Four brackets carry a sheet conveyor inside a machine frame; design one that fits all four places.

Each stands on a level steel beam, 80 mm wide, that crosses under the conveyor. Take the beam's top as zero. The conveyor's side rail is an upright plate with a flat outer face and two M6 threads, 34 mm apart, at 135 mm height. The beam has two M6 threads, also 34 mm apart, in a row 38 mm outside the rail's face. The pairs share one centre line.

A bracket may see 400 N downward at the rail's face when someone leans on the conveyor, or 100 N sideways at the height of the rail's screws. The fitter works from outside the rail, and the conveyor needs a few tenths of a millimetre to settle. The air is dusty and dry. Yearly need: 240.

Two flat faces at right angles, 135 mm from screw row to beam, call for a folded angle. I cut it from 6 mm S235, fold it once with an 8 mm inside radius, and zinc plate it.

The upright is 150 mm high, 15 mm above its screws. The foot is 55 mm long and points away from the conveyor, so all four screws are reached from outside.

The foot is 60 mm wide, of which its two holes leave 46.8 mm, so the section modulus there is 46.8 x 6² / 6 = 281 mm³. The foot lies flat on the beam from 14 mm outside the rail's face, where the bend ends, so the downward load gives at most 400 x 14 / 281 = 20 MPa. The sideways load gives 100 x 135 / 281 = 48 MPa. Both are far below the 235 MPa yield.

Holes of 6.6 mm leave 0.3 mm to each side for settling the conveyor. The bracket is symmetrical about its middle, so one part serves both sides.

The part in build123d (millimetres):

```python
"""Belt bracket."""

from itertools import pairwise
from math import atan2, tan
from build123d import *

BEARER_TOP = 405
BRACKET, BRACKET_WIDE, BRACKET_FOOT = 6, 60, 55
BRACKET_SCREWS, BRACKET_ROW, BRACKET_Z = (-17, 17), 38, 540
CLEAR = {3: 3.4, 4: 4.5, 5: 5.5, 6: 6.6, 8: 9, 10: 11}
FALLING = (Align.CENTER, Align.CENTER, Align.MAX)


def level(z):
    """The plane of a face that looks up."""
    return Plane.XY.offset(z)


def front(y):
    """The plane of a face that looks toward -y, drawn in x and z."""
    return Plane.XZ.offset(-y)


def drill(plane, points, d, depth):
    """Holes into the face that lies in plane."""
    with Locations(*(plane.location * Pos(*p) for p in points)):
        Cylinder(d / 2, depth, align=FALLING, mode=Mode.SUBTRACT)


def straights(points, t, radii=None):
    """The flats of a bent sheet, each as start, end, heading and thickness. One face follows points; the metal lies to its right."""
    corners = [Vector(p) for p in points]
    ways = [(b - a).normalized() for a, b in pairwise(corners)]
    turns = [atan2(u.cross(v).Z, u.dot(v)) for u, v in pairwise(ways)]
    backs = [0, *((r + t * (a < 0)) * tan(abs(a) / 2) for a, r in zip(turns, radii or [t] * len(turns))), 0]
    return [(a + w * p, b - w * q, w, Vector(w.Y, -w.X) * t) for (a, b), w, (p, q) in zip(pairwise(corners), ways, pairwise(backs))]


def elbow(before, after):
    """The section of the bend between two flats."""
    (_, a, way, s), (b, _, _, t) = before, after
    return Face(Wire([Edge.make_tangent_arc(a, way, b), Edge.make_line(b, b + t), Edge.make_tangent_arc(a + s, way, b + t), Edge.make_line(a + s, a)]))


def bent(points, t, radii=None):
    """The section of a bent sheet, as a sketch."""
    runs = straights(points, t, radii)
    flats = [Face(Wire.make_polygon([a, b, b + s, a + s])) for a, b, _, s in runs if (b - a).length > 1e-6]
    with BuildSketch() as section:
        add([f if f.normal_at().Z > 0 else -f for f in (*flats, *(elbow(u, v) for u, v in pairwise(runs)))])
    return section.sketch


high = BRACKET_Z - BEARER_TOP

with BuildPart() as angle:
    with BuildSketch(Plane.YZ):
        add(bent([(0, high + 15), (0, 0), (-BRACKET_FOOT, 0)], BRACKET, [8]))
    extrude(amount=BRACKET_WIDE / 2, both=True)
    drill(level(BRACKET), [(v, -BRACKET_ROW) for v in BRACKET_SCREWS], CLEAR[6], BRACKET)
    drill(front(-BRACKET), [(v, high) for v in BRACKET_SCREWS], CLEAR[6], BRACKET)

result = angle.part
```
